This pin is the hinge between a forked inlet yoke and the swivel body of a 250 bar cleaner, and water must cross through it at any tilt.

Measure from the middle of the body, positive toward the wet side. The body's 12 mm bore runs from -20.8 to 20.8, with its outlet at 0 and its port zone 8.6 long. The wet eye has a 16 mm bore from 21 to 41.5; water enters it between 29.3 and 36.4. The dry eye has a 12 mm bore from -21 to -31, then a 14.5 mm recess to -41.5. A cap closes the wet end, with an M10 x 1 stud 9 long and an O-ring 8.5 x 1.5 at its root. A nut with an M10 x 1 thread, 10.3 deep in the recess, holds the dry end.

O-rings are 1.5 mm cord with 1 mm back-up rings. Pressure mustn't push the yoke sideways. A knock against the yoke's stop puts 2.1 kN on the dry eye. The flow needs a 4 mm way. 8,000 a year.

Water has to get in and out all round, so I turn a waist at each port, 1.2 mm deep, and cross-drill it at 4 mm. A 5 mm bore from the wet end joins the two. An O-ring groove lies on each side of each waist, and the two in a pair seal on the same diameter, so the pressure gives no end thrust.

The pin is 11.96 mm in the body and 15.96 mm in the wet eye. That step lets the smaller O-rings pass the 16 mm eye untouched when the pin goes in from there. Each shoulder has a lead-in.

The wet end stands at 41.65 mm, 0.15 mm proud of the eye, so the cap can't clamp the yoke. It has an 11 mm counterbore for the cap's O-ring. The dry end is an M10 x 1 stud.

Stainless 303, turned, with ground lands. At the dry cheek the pin is solid: 2.1 kN acting 5.2 mm out gives 65 MPa of bending. The middle waist, cross-drilled in a 9.6 mm root, is the weakest section, but the body's bore supports the pin on both sides of it.

CAD program (CadQuery, mm):

```python
"""Pivot pin. Each port lies between two seals of one size, so that the pressure gives no end thrust."""

import cadquery as cq

PIVOT_D = 12
PORT_Y = 4.3
WET_D = 16
PIN_D, PIN_WET_D, PIN_END, PIN_STEP = PIVOT_D - 0.04, WET_D - 0.04, 41.65, 21.3
GROOVE_W = 3.15
GROOVE_H = 1.2
PIN_SEALS = (PIVOT_D, -10, -1), (PIVOT_D, 10, 1), (WET_D, 24.3, -1), (WET_D, 38.9, 1)  # bore, place and dry side
PIN_WAIST, PIN_PORT, PORT_D, WAY_D = (26.9, 36.2), 29.5, 4, 5
STUD_M, STUD_CORE, STUD_NECK, STUD_SEAT, NECK_L = 10, 9, 8.6, 11, 2.15  # M10 x 1 on cap and pin
CAP_STUD = 9
CAP_TAP = 10.5
CAP_DRILL = 12
BARREL_L = 10.3


def turned(*points):
    """A profile of (diameter, z), revolved about z."""
    profile = cq.Workplane("XZ").polyline([(d / 2, z) for d, z in points]).close()
    return profile.revolve(360, (0, 0, 0), (0, 1, 0))


def groove(bore, start, end):
    """The room for seals or water round a shaft that lies in this bore."""
    return (
        cq.Workplane("XY", origin=(0, 0, start))
        .circle(bore / 2 + 0.5)
        .circle(bore / 2 - GROOVE_H)
        .extrude(end - start)
    )


def pin_grooves():
    """Bore, from and to of the seals' grooves and of the two waists that hold the ports."""
    return [*((bore, z - GROOVE_W / 2, z + GROOVE_W / 2) for bore, z, _ in PIN_SEALS), (PIVOT_D, -PORT_Y, PORT_Y), (WET_D, *PIN_WAIST)]


tail = BARREL_L - PIN_END
stud_end = tail - CAP_STUD

# The shaft and its M10 x 1 stud, with a neck at the stud's root that can hold an O-ring
pin = turned(
    (0, stud_end),
    (STUD_M - 1.2, stud_end),
    (STUD_M, stud_end + 0.6),
    (STUD_M, tail - NECK_L),
    (STUD_NECK, tail - NECK_L),
    (STUD_NECK, tail),
    (PIN_D - 0.6, tail),
    (PIN_D, tail + 0.3),
    (PIN_D, PIN_STEP),
    (PIN_WET_D - 0.6, PIN_STEP),
    (PIN_WET_D, PIN_STEP + 0.3),
    (PIN_WET_D, PIN_END - 0.3),
    (PIN_WET_D - 0.6, PIN_END),
    (0, PIN_END),
)

for sizes in pin_grooves():
    pin = pin.cut(groove(*sizes))

# The hole for a stud and its O-ring, with a lead-in for the seal
port = turned(
    (0, PIN_END),
    (STUD_SEAT + 0.6, PIN_END),
    (STUD_SEAT, PIN_END - 0.5),
    (STUD_SEAT, PIN_END - NECK_L),
    (STUD_M, PIN_END - NECK_L),
    (STUD_M, PIN_END - CAP_TAP),
    (STUD_CORE, PIN_END - CAP_TAP),
    (STUD_CORE, PIN_END - CAP_DRILL),
    (0, PIN_END - CAP_DRILL),
)
pin = pin.cut(port)

# The way along the pin, and the ports across it
way = cq.Workplane("XY", origin=(0, 0, -WAY_D / 2)).circle(WAY_D / 2).extrude(PIN_END + WAY_D / 2)
cross_ports = (
    cq.Workplane("XZ")
    .pushPoints([(0, 0), (0, PIN_PORT)])
    .circle(PORT_D / 2)
    .extrude(WET_D / 2, both=True)
)

result = pin.cut(way).cut(cross_ports)
```
